Between a laser head and the tilting cradle plate that carries it, something must fill the gap left by four screw heads under the head. Measured from the middle of the joint, four M5 screws come up through the 138 mm long cradle plate on a pattern of 100 mm along the beam by 36 mm across, into the head's underside, which is flat over a width of 59 mm. The protruding heads are 7 mm across and 4 mm high, 18 mm either side, at 6 mm to the rear and 34 mm to the front. A hand's push of 150 N at the nose, 246 mm ahead, twists the joint by 37 N m outdoors; 300 a year.

The head must sit on a broad flat face, not on its own screw heads. A 5 mm plate is 1 mm thicker than those heads are high, so they disappear into four 9 mm holes, which leave 1 mm of play round each.

The plate is 54 mm wide, just inside the flat of the head's underside, and 150 mm long, which leaves 25 mm beyond the screws at each end. The four M5 screws clamp it between head and cradle, so the push's twist passes by friction between the faces as well as by the screws. Their 5.5 mm holes are plain, since the threads are in the head.

With no bends and no threads it is one laser-cut blank of 5052, tumbled and powder coated for the weather. Its corners have a 5 mm radius.

CAD program (FreeCAD, mm):

```python
"""Head foot."""

import FreeCAD as App
import Part
from FreeCAD import Vector

CLEAR = {3: 3.4, 4: 4.5, 5: 5.5, 8: 9}
FOOT_PLATE = (150, 54, 5)
MOUNT_SCREWS = (100, 36)
FOOT_RELIEF = 9
HOUSING_REAR = 146
LASER_Z = 160
RISER_SCREWS = 40


def grid(x, y):
    return [(i * x / 2, j * y / 2) for i in (-1, 1) for j in (-1, 1)]


RISER_HOLES = [(x, LASER_Z + y) for x, y in grid(MOUNT_SCREWS[1], RISER_SCREWS)]  # the protruding screw heads: across the head, and forward from its rear end

length, width, t = FOOT_PLATE

plate = Part.makeBox(length, width, t, Vector(-length / 2, -width / 2, 0))
plate = plate.makeFillet(5, [e for e in plate.Edges if e.BoundBox.ZLength > t / 2])

holes = [Part.makeCylinder(CLEAR[5] / 2, t + 2, Vector(x, y, -1)) for x, y in grid(*MOUNT_SCREWS)]
holes += [
    Part.makeCylinder(FOOT_RELIEF / 2, t + 2, Vector(HOUSING_REAR - z, x, -1)) for x, z in RISER_HOLES
]  # room for the protruding screw heads; x runs to the rear from the middle of the joint

result = plate.cut(holes)
Part.show(result)
```
